Two thin wooden struts carry the rear axle of a small walking toy. They need tying together above the axle, front and back, or they sway when a wheel is knocked.

- The struts are 3 mm thick, up to 3.3 mm, with inner faces 18.8 mm apart; extra thickness grows outward.
- The front and back edges of each strut have a notch 14.7 mm high. A tab 5 mm high and 2.6 mm deep stands at the middle of the notch.
- A post 7 mm across runs between the two ties, level with the tabs and midway between the struts. It is as long as the wood between the notch floors, and each end takes a 2.2 mm tapping screw.
- The axle lies 14.5 mm below the post. The wheel hubs start 35 mm from the middle.
- Each wheel carries up to 8 N.
- 60,000 a year, fitted by children.

The tie has to stop the struts from spreading, closing and leaning. A flat plate that lies in the notches does the first two, and the third once it is glued there, so I cut it from 3 mm plywood by laser.

It is 14.5 mm high in a 14.7 mm notch. As drawn it doesn't stop leaning: with 0.2 mm of play, a 3 mm strut can lean by about 0.2 / 3, or 4°, before the edges bite. The screw's grip on the struts isn't sure either, since the post may take it all. So the plate must be fixed to the four notch floors with a dab of wood glue on each, above and below the tab, before the screw is tightened. Two slots, 3.5 x 5.2 mm, fit over the tabs. Their centres are 22.1 mm apart, not 21.8, because a thick strut grows outward only. The width of 30 mm leaves 2.2 mm of wood outside each slot, which holds the struts from spreading, and it stays well inside the wheel hubs.

One 2.4 mm hole in the middle takes the screw. The post is drawn as long as the wood between the notch floors, but only an exact one lets the plate seat on post and struts together. One that is 0.1 mm too long leaves 0.05 mm at each end, which the glue fills. The piece is symmetrical, so it can't be fitted the wrong way round.

The part in FreeCAD (millimetres):

```python
"""Cross plate."""

import FreeCAD as App
import Part
from FreeCAD import Vector

PLAY = 0.2  # in the slots
PLY, PLY_MOST = 3, 3.3  # the sheet, and the thickest that is supplied
SLOT_W = PLY_MOST + PLAY
SMALL_CLEAR = 2.4
BOX_HALF_W = 9.4
PLATE_IN = BOX_HALF_W
SLOT_PITCH = 2 * PLATE_IN + PLY_MOST  # the struts' inner faces are fixed, so a thick sheet grows outward
CORNER = 2
CROSS_W = 30
CROSS_H = 14.5
CROSS_TAB = 5

plate = Part.makeBox(CROSS_W, CROSS_H, PLY, Vector(-CROSS_W / 2, -CROSS_H / 2, 0))
corners = [e for e in plate.Edges if abs(e.CenterOfMass.z - PLY / 2) < 1e-6]
plate = plate.makeFillet(CORNER, corners)

slot_h = CROSS_TAB + PLAY
for x in (-SLOT_PITCH / 2, SLOT_PITCH / 2):
    plate = plate.cut(Part.makeBox(SLOT_W, slot_h, PLY + 2, Vector(x - SLOT_W / 2, -slot_h / 2, -1)))
plate = plate.cut(Part.makeCylinder(SMALL_CLEAR / 2, PLY + 2, Vector(0, 0, -1)))

result = plate
Part.show(result)
```
